Design the lever that pulls an oven door onto its gasket in a quarter turn. Datum is its pivot on the door's face.

It turns on a bronze bush of 15.92 mm, between 30 mm washers, and its back runs 3 mm off the door. When shut it lies level. A fixed strike then bears on its front face, 13 mm off the door and 46 to 51 mm from the pivot, with 200 N. The strike has a roof 16 mm above the pivot, and its ramp meets the lever from below as it swings up.

On the other side is the hand grip, with an M8 stud 10 mm long. Turning takes up to 7.5 N·m, and the baker should need no more than 70 N. One stop, a 13 mm round screw head centred 21.5 mm toward the grip and 21.5 mm below the pivot, must end the travel both ways. Quantity: 400 a year.

A straight flat bar can be tongue and handle in one. I cut it by laser from 10 mm 304, which fills the space between the 3 mm gap and the strike. Then it is reamed, tapped and tumbled.

The grip sits 150 mm from the pivot, so 7.5 N·m takes 50 N. The nose reaches 70 mm the other way, so that the strike bears on its full width, and its round end leads onto the ramp.

The bar is 30 mm wide and passes 1 mm under the strike's roof. Its parallel edges lie 15 mm from the pivot and meet the stop's head at both ends of the quarter turn: 21.5 - 6.5 = 15.

The bore is 16 mm and leaves 0.08 mm on the bush. It is also the weakest section: 200 N × 48.5 mm on 14 x 10 mm gives 42 MPa, well below 304's yield of about 210.

The part in OpenSCAD (millimetres):

```openscad
// Latch lever, shut. Origin on the pivot's axis at the lever's back, 3 mm off
// the door's face; x points to the door, y to the nose and z up.

$fn = 96;

LEVER_W = 30;
LEVER_T = 10;
LEVER_NOSE = 70;
LEVER_L = 150;
LEVER_BORE = 16;
LEVER_END_BORE = 8;

module lever_profile() {
    difference() {
        hull() {
            translate([LEVER_NOSE - LEVER_W / 2, 0]) circle(d = LEVER_W);
            translate([-LEVER_L, 0]) circle(d = LEVER_W);
        }
        circle(d = LEVER_BORE);
        translate([-LEVER_L, 0]) circle(d = LEVER_END_BORE);
    }
}

translate([-LEVER_T, 0, 0])
    rotate([90, 0, 90])
        linear_extrude(height = LEVER_T)
            lever_profile();
```
